A cover closes the space inside the right-hand track of a pool robot. It keeps the track's teeth on their wheels and holds the drive wheel on its axle. Datum: the drive axle for positions forward and up, the robot's mid-plane for distances outward.

- Track: inner radius 46.5 mm round the drive axle, 41.5 mm round a point 226 back and 5 down, and 24.9 mm round a point 77 ahead and 18 down. Its teeth are 3 mm high and end at 179 mm, its outer edge is at 187.5 mm, and the wheel rims end at 178 mm.
- Four wall bosses for 3.5 mm screws, 7.4 mm thick at the tip and 7.8 mm at the wall, end at 160 mm, at (-139, 11), (-76, 11), (-158, -29) and (-57, -29).
- The drive wheel's cap has a cup 11.2 mm wide with its floor at 169 mm, and a screw boss behind it.
- A rubber flap lies round the two upper bosses, its face at 146.9 mm; clamp it lightly.
- Turning on the spot pushes the track sideways with about 10 N.
- Sun, chlorine and knocks. 20,000 a year.

This is an outside face that lies in the sun, so it is ASA, moulded with a straight pull.

The outline follows the inside of the track at a gap of 0.7 mm along its runs, widening to 1.9 mm down the upper slope to the front wheel, and about 3 mm round its two ends. The shell starts at 180 mm, 1 mm outside the track's teeth and 2 mm outside the wheel rims. It touches neither in normal running, but along the runs it stops the teeth if the track wanders. It ends at 186.5 mm, 1 mm behind the track's edge, so the track meets a wall first.

The face is 2.5 mm thick and the edge about 2.2 mm. Four wells reach in to the wall's bosses and sink the screw heads. A fifth, slimmer well nests in the drive wheel's cap, and its screw clamps cap and cover together.

Round the two upper bosses, sleeves run on inward and press 0.2 mm into the rubber flap, which holds it without screws of its own. Shallow rings in the face mark the three wheels.

The part in build123d (millimetres):

```python
"""Right side cover. x runs forward, y up and z outward; the drive axle is at x = 89, y = 53, and z = 0 lies 180 mm from the robot's mid-plane."""

import math
from build123d import *

WALL = 2.5
DRAFT = 0.7  # degrees
CUT = Mode.SUBTRACT
SKIRT_Z = 114
TRACK_BAND = 3.5
TREAD = 3
TOOTH_PITCH = 10.45
TRACK_SHORT = 2.5  # moulded, and drawn, that much short at each end: stretched on by 1.2%, it pulls with 39 N
WHEEL_TEETH = {"rear": 26, "drive": 29, "front": 16}
PITCH_R = {k: n * TOOTH_PITCH / math.tau for k, n in WHEEL_TEETH.items()}
WHEEL_R = {k: r - TRACK_BAND / 2 for k, r in PITCH_R.items()}
AXLE = {"rear": (-137, WHEEL_R["rear"] + TRACK_BAND + TREAD), "drive": (89, WHEEL_R["drive"] + TRACK_BAND + TREAD), "front": (166, 35)}
STUB_X = 147.5
STUB_L = 31
CAP_DEPTH = 11.5
CAP_FLOOR = 2
SIDE_COVER_X, SIDE_COVER_GAP, SIDE_BOSS_X = 180, 0.7, 160
SIDE_SCREWS = ((-50, 64), (13, 64), (-69, 24), (32, 24))
TUB_X = 146


def lean(height, angle=DRAFT):
    return abs(height) * math.tan(math.radians(angle))


def polar(radius, angle, centre=(0, 0)):
    return centre[0] + radius * math.cos(math.radians(angle)), centre[1] + radius * math.sin(math.radians(angle))


def level(z):
    return Plane.XY.offset(z)


def discs(plane, d, spots=((0, 0),)):
    with BuildSketch(plane) as sketch:
        with Locations(*spots):
            Circle(d / 2)
    return sketch.sketch


def figure(plane, points, radii=()):
    """A polygon; radii round its corners, one for each point."""
    with BuildSketch(plane) as sketch:
        Polygon(*points, align=None)
        for point, radius in zip(points, radii):
            if radius:
                fillet(sketch.vertices().sort_by_distance((*point, 0))[0], radius)
    return sketch.sketch


def turned(points, radii=(), at=(0, 0, 0), arc=360):
    """A profile of (radius, height) points, revolved about an upright axis."""
    with BuildPart() as part:
        revolve(figure(Plane.XZ, points, radii), Axis.Z, arc)
    return Pos(*at) * part.part.solid()


def drafted(sketch, height, angle=DRAFT):
    """A sketch drawn out so that it narrows as it goes; a negative angle widens it."""
    with BuildPart() as part:
        extrude(sketch, amount=height, taper=angle)
    return part.part


def straight(sketch, height):
    return drafted(sketch, height, 0)


def cones(spots, d, start, end, angle=DRAFT):
    """Drafted pins, d across at start and narrower at end."""
    return [turned([(0, start), (d / 2, start), (d / 2 - lean(end - start, angle), end), (0, end)], at=(*spot, 0)) for spot in spots]


def tubes(spots, d, bore, tip, root):
    """Drafted bosses: d and bore hold at the tip."""
    grow = lean(root - tip)
    return [turned([(bore / 2, tip), (d / 2, tip), (d / 2 + grow, root), (bore / 2 - grow, root)], at=(*spot, 0)) for spot in spots]


def holes(spots, d, z0, z1):
    return straight(discs(level(z0), d, spots), z1 - z0)


def tub_side(z):
    return TUB_X - (SKIRT_Z - z) * lean(1)


DRAIN_FLAP_T = 1.5
ROUND_TRIP = ("rear", "drive", "front", "drive")
BEND_AT = {wheel: (y + way * TRACK_SHORT, z) for (wheel, (y, z)), way in zip(AXLE.items(), (1, 0, -1))}  # the centres of the moulded loop


def track_angles():
    """The outward direction of each straight run, in degrees."""
    angles = []
    for a, b in zip(ROUND_TRIP, ROUND_TRIP[1:] + ROUND_TRIP[:1]):
        span = Vector(BEND_AT[b]) - Vector(BEND_AT[a])
        angles.append(math.degrees(math.atan2(span.Y, span.X) - math.acos((WHEEL_R[a] - WHEEL_R[b]) / span.length)))
    return angles


def track_runs(grow=0):
    """Each straight run with the wrap that follows it: start, end, wheel, angle, wrap."""
    angles = track_angles()
    for k, angle in enumerate(angles):
        a, b = ROUND_TRIP[k], ROUND_TRIP[(k + 1) % 4]
        yield polar(WHEEL_R[a] + grow, angle, BEND_AT[a]), polar(WHEEL_R[b] + grow, angle, BEND_AT[b]), b, angle, (angles[(k + 1) % 4] - angle) % 360


def loop(grow, z):
    """The inside of the track, or a line parallel to it."""
    with BuildSketch(level(z)) as sketch:
        with BuildLine():
            for start, end, wheel, angle, wrap in track_runs(grow):
                Line(start, end)
                CenterArc(BEND_AT[wheel], WHEEL_R[wheel] + grow, angle, wrap)
        make_face()
    return sketch.sketch


SIDE_COVER_T = 6.5
HUB_WELL_X = STUB_X + STUB_L - CAP_DEPTH + CAP_FLOOR


def side_cover_wells(depth):
    """Four over the bosses of the wall, and a thinner one in the drive wheel's cap."""
    share, top = depth / WALL, SIDE_COVER_T + depth - 1
    hub = cones([AXLE["drive"]], 10.8 - 3.2 * share, HUB_WELL_X + CAP_FLOOR * share - SIDE_COVER_X, top, -DRAFT)
    return cones(SIDE_SCREWS, 12.4 - 2 * depth, SIDE_BOSS_X - SIDE_COVER_X + depth, top, -DRAFT) + hub


# Fills the track's loop and keeps its teeth on the wheels
with BuildPart() as cover:
    loft([loop(-SIDE_COVER_GAP - inset, z) for inset, z in ((0, 0), (0.1, SIDE_COVER_T - 2), (2.1, SIDE_COVER_T))], ruled=True)
    loft([loop(-SIDE_COVER_GAP - inset, z) for inset, z in ((2.2, 0), (2.5, SIDE_COVER_T - WALL))], ruled=True, mode=CUT)
    for wheel, axle in BEND_AT.items():
        r = WHEEL_R[wheel] - 8
        add(turned([(r - 3, SIDE_COVER_T), (r - 2.2, SIDE_COVER_T - 0.8), (r - 0.8, SIDE_COVER_T - 0.8), (r, SIDE_COVER_T)], at=(*axle, 0)), mode=CUT)
    add(side_cover_wells(0))
    for spot in SIDE_SCREWS[:2]:  # sleeves that clamp the drain flap
        root, tip = SIDE_BOSS_X - SIDE_COVER_X, tub_side(spot[1]) + DRAIN_FLAP_T - 0.2 - SIDE_COVER_X
        add(tubes([spot], 12.4 - 2 * lean(root - tip), 8.1, tip, root))
    add(side_cover_wells(WALL) + [holes([*SIDE_SCREWS, AXLE["drive"]], 3.9, -30, 0)], mode=CUT)

result = cover.part
```
